The knuckle carries one wheel of an 8 kg rover and turns it about an upright kingpin line. Origin on that line at axle height; x outward, y to mid-rover.

- Fork on the axle: arms 36.5 apart inside. A 4 mm shoulder screw enters through each, with 7 mm of M3 thread. Inboard of x -13 the fork is round about the x axis, 14.5 in radius.
- Wheel shaft: 6 mm, in 6 x 13 x 5 bearings at x 18.5 to 23.5 and 31.5 to 36.5.
- A 12 mm universal joint swings about the origin and reaches x 17.
- The rim turns round everything beyond x 8, at radius 36.5; its web starts at x 38.5.
- Steering rod: M3 bolt, upright, at (-10, -35), through 7 mm; up to 200 N at full lock.

As the outer wheel it turns 25 degrees and must stop before 30. The wheel brings up to 60 N, 52 mm out. We fit it at all four corners, left and right: 12 a year.

One piece can serve both sides if it is alike above and below, so I make it symmetrical about z = 0. At 12 a year it is sintered from PA12, with the bearing and bush seats reamed.

It stands 36 mm high, 0.25 clear of the fork at each end. Threaded inserts, pressed in hot, take the kingpin screws, since nylon threads would wear. A window 18 mm high leaves the universal joint free to swing.

The bearings sit in a 21 mm boss. Its 10.6 mm bore leaves a shoulder between the two seats.

The steering arm is 6 mm thick. Inside the rim it widens to nearly the whole length of the boss. At the boss's edge it is 23 mm wide, and 200 N at full lock bends it with under 20 MPa. Its inner edge is also the lock stop: it meets the fork's side at about 27 degrees. The rod's eye has a 5 mm bore for two metal bushes.

The part in FreeCAD (millimetres):

```python
"""Knuckle."""

import FreeCAD as App
import Part
from FreeCAD import Vector

CLEAR = 3.2
SMALL = (6, 13, 5, 8.2)
BEARING_W = 5
LIP_BORE = 10.6
INSERT_D = 4
INSERT_L = 6
LUG_T, BUSH_D, BUSH_FLANGE, BUSH_LIP = 7, 5, 7, 1  # two flanged bushes meet in each nylon eye, so that its bolt clamps metal only
YOKE_L = 17
KNUCKLE_H = 18
STUB_COLLAR = 1.5  # inboard of the bearings, it keeps the wheel on
HUB_BEARINGS = (YOKE_L + STUB_COLLAR, YOKE_L + STUB_COLLAR + 13)  # from the kingpin
HUB_X = HUB_BEARINGS[1] + BEARING_W
ARM_TIP, ARM_T = (-10, -35), 6  # steering arm, from the kingpin
ARM_KNEE = (33, -25)  # inside the rim the arm widens to the whole length of the bearing boss
ARM_STOP = (-12, -22.5)  # its inner edge is the lock stop, and meets the fork's side at 27 degrees
X = Vector(1, 0, 0)
Z = Vector(0, 0, 1)


def peg(d, at, way, length):
    """A round boss or hole."""
    return Part.makeCylinder(d / 2, length, at, way)


def seat(d, at, way, length, relief=0):
    """A bearing's seat, with a lead-in at its mouth, and a relief where a reamer stops short of its floor."""
    tools = [peg(d, at, way, length), Part.makeCone(d / 2 + 0.4, d / 2, 0.4, at, way)]
    if relief:
        tools.append(peg(d + 0.6, at + way * length, way * -1, relief))
    return tools


def bush_seats(face, way):
    """The bore of a nylon eye, with room for the flanges of its two bushes."""
    tools = [peg(BUSH_D, face, way, LUG_T)]
    for at, inward in ((face, way), (face + way * LUG_T, way * -1)):
        tools.append(peg(BUSH_FLANGE + 0.3, at, inward, BUSH_LIP))
    return tools


def make_knuckle():
    """Alike above and below, so that one piece serves both sides."""
    z = -KNUCKLE_H
    profile = Part.Wire([
        Part.Arc(Vector(0, 6, z), Vector(-6, 0, z), Vector(0, -6, z)).toShape(),
        Part.LineSegment(Vector(0, -6, z), Vector(25, -7.5, z)).toShape(),
        Part.LineSegment(Vector(25, -7.5, z), Vector(25, 7.5, z)).toShape(),
        Part.LineSegment(Vector(25, 7.5, z), Vector(0, 6, z)).toShape(),
    ])
    knuckle = Part.Face(profile).extrude(Z * (2 * KNUCKLE_H))
    ends = [e for e in knuckle.Edges
            if e.CenterOfMass.x > 24.9 and abs(e.CenterOfMass.z) > KNUCKLE_H - 0.1]
    knuckle = knuckle.makeChamfer(8, ends)
    knuckle = knuckle.cut(Part.makeBox(HUB_BEARINGS[0] + 7, 20, 18, Vector(-7, -10, -9)))
    boss = peg(21, Vector(HUB_BEARINGS[0], 0, 0), X, HUB_X - HUB_BEARINGS[0])
    knuckle = knuckle.fuse(boss).removeSplitter()

    points = [(HUB_BEARINGS[0] + 0.5, -7), ARM_STOP, (ARM_TIP[0] - 2, ARM_TIP[1] + 4),
              (ARM_TIP[0] + 2, ARM_TIP[1] - 4), ARM_KNEE, (HUB_X - 0.5, -7)]
    outline = Part.makePolygon([Vector(x, y, -ARM_T / 2) for x, y in points + points[:1]])
    arm = Part.Face(outline).extrude(Z * ARM_T)
    arm = arm.fuse(peg(2 * 4.8, Vector(*ARM_TIP, -ARM_T / 2), Z, ARM_T)).removeSplitter()
    knuckle = knuckle.fuse(arm).removeSplitter()

    cuts = bush_seats(Vector(*ARM_TIP, -LUG_T / 2), Z)
    cuts.append(peg(LIP_BORE, Vector(YOKE_L, 0, 0), X, HUB_X))
    cuts += seat(SMALL[1], Vector(HUB_BEARINGS[0], 0, 0), X, BEARING_W, relief=0.8)
    cuts += seat(SMALL[1], Vector(HUB_X, 0, 0), X * -1, BEARING_W, relief=0.8)
    cuts.append(peg(CLEAR, Vector(0, 0, -KNUCKLE_H), Z, 2 * KNUCKLE_H))
    for side in (-1, 1):  # inserts for the kingpins
        cuts.append(peg(INSERT_D, Vector(0, 0, side * KNUCKLE_H), Z * -side, INSERT_L))
    for tool in cuts:
        knuckle = knuckle.cut(tool)
    return knuckle.removeSplitter()


result = make_knuckle()
Part.show(result)
```
